Plug-in surge protection units are changed live, by hand. Each has two flat blades, and each blade needs a spring contact in the base: eight a product, 480,000 a year.

- Blade: 6 mm wide, 1 mm thick. Sizes count from its middle plane and the rail's face.
- Behind the contact is a flat copper conductor, at least 8 mm wide, with its front face 3.35 mm ahead of the rail. The contact is fixed there for good.
- The deepest blade tip stops 4.5 mm ahead of the rail. Blades arrive through a slot 1.7 mm high in a floor whose front is 13 mm ahead.
- Room: 5.8 mm high, up to 11.5 mm ahead of the rail.
- Surge: 12.5 kA (10/350 µs), 39 kJ/Ω or 39,000 A²s, and 30 kA (8/20 µs), through each contact. It must not lift off or weld.
- A whole unit must pull out with less than 80 N. Allow for friction of 0.25.

Indoors, −25 to +70 °C.

Contact force is caught between two demands: a surge tries to blow the contact open, while a hand must still pull the unit. I chose 44 N on each blade face. Two blades then need 4 × 44 × 0.25 = 44 N, against the 80 N allowed.

The clip is a U with a jaw on each face of the blade. Both jaws carry current the same way, so a surge draws them together. A 0.8 mm slit divides each jaw into two fingers, 3.6 mm wide. Four contacts share the current, and the force that lifts each falls with the square of its share. At 30 kA each carries 7.5 kA through a spot of about 0.09 mm radius, which lifts it with 10⁻⁷ × 7500² × ln(1.8 / 0.09) = 17 N, against the finger's 22 N. That settles lifting, not welding; welding needs a test at both surges.

At the root, 44 N × 5.8 mm = 255 N·mm acts on 8 x 0.6 mm, giving 530 MPa. Plain copper would yield; mill-hardened beryllium copper holds about 700 MPa and still conducts well.

It is stamped and bent from 0.6 mm strip and tinned, with its flat back welded to the conductor. Bent to the blade's own thickness, with the jaws 1.0 mm apart, it would not press at all. With the give of the root bend, 44 N opens each jaw by 0.21 mm, so each is bent 3.3° further in, to a free gap of 0.58 mm. The program draws the clip free, as it is made.

Round the blade the jaw tips stand about 2.5 mm apart; free, about 1.8 mm. That is only just wider than the 1.7 mm slot, but the unit has 0.2 mm of play each way in its bay, so the blade's faces stay within 0.7 mm of the middle and cannot miss.

CAD program (build123d, mm):

```python
"""Socket clip, drawn free, its jaws 0.58 apart; the blade opens them to 1.0. Four fingers share the surge, which draws the two jaws together; each jaw presses with 44 N."""

from build123d import *

DRAFT = 0.6
FLOOR = -13
STRAP_W = 8
STRAP_T = 1.2
SOCKET_Y = -2.75
CLIP_T = 0.6
CLIP_R = 1.2
SLIT_W = 0.8
SLIT_END = (-6, 2.1)
CLIP_JAW = [(-11.05, 1.19), (-9.4, 0.43), (SOCKET_Y - (STRAP_T + CLIP_T) / 2, 3.25)]  # free; z from the blade's middle
CLIP_PATH = CLIP_JAW + [(y, -z) for y, z in CLIP_JAW[::-1]]
CUT = Mode.SUBTRACT


def rect(u0, u1, v0, v1):
    return [(u0, v0), (u1, v0), (u1, v1), (u0, v1)]


def about(middle, size):
    return middle - size / 2, middle + size / 2


def prism(outline, start, end, mode=Mode.ADD, taper=DRAFT, plane=Plane.YZ, play=0):
    """Extrudes an outline from start to end along the plane's normal; it narrows by the draft."""
    with BuildPart(mode=Mode.PRIVATE) as feature:
        with BuildSketch(plane.offset(start)):
            Polygon(*outline, align=None)
            if play:
                offset(amount=play, kind=Kind.INTERSECTION)
        way = plane.z_dir * (1 if end > start else -1)
        extrude(amount=abs(end - start), dir=way)
        if taper:
            walls = [f for f in feature.faces() if abs(f.normal_at().dot(way)) < 0.5]
            draft(walls, Plane(plane.offset(start).origin, z_dir=way), taper)
    return add(feature.part, mode=mode)


def strip(path, t, r, start, end, plane=Plane.YZ):
    """Sheet of thickness t along a centre line, bent to the inside radius r."""
    with BuildSketch(plane.offset(start)) as section:
        with BuildLine():
            FilletPolyline(*path, radius=r + t / 2)
        trace(line_width=t)
    extrude(section.sketch, amount=end - start, dir=plane.z_dir)


with BuildPart() as clip:
    strip(CLIP_PATH, CLIP_T, CLIP_R, *about(0, STRAP_W))
    prism(rect(FLOOR, SLIT_END[0], *about(0, STRAP_W)), *about(0, SLIT_W), CUT, 0)

result = clip.part
```
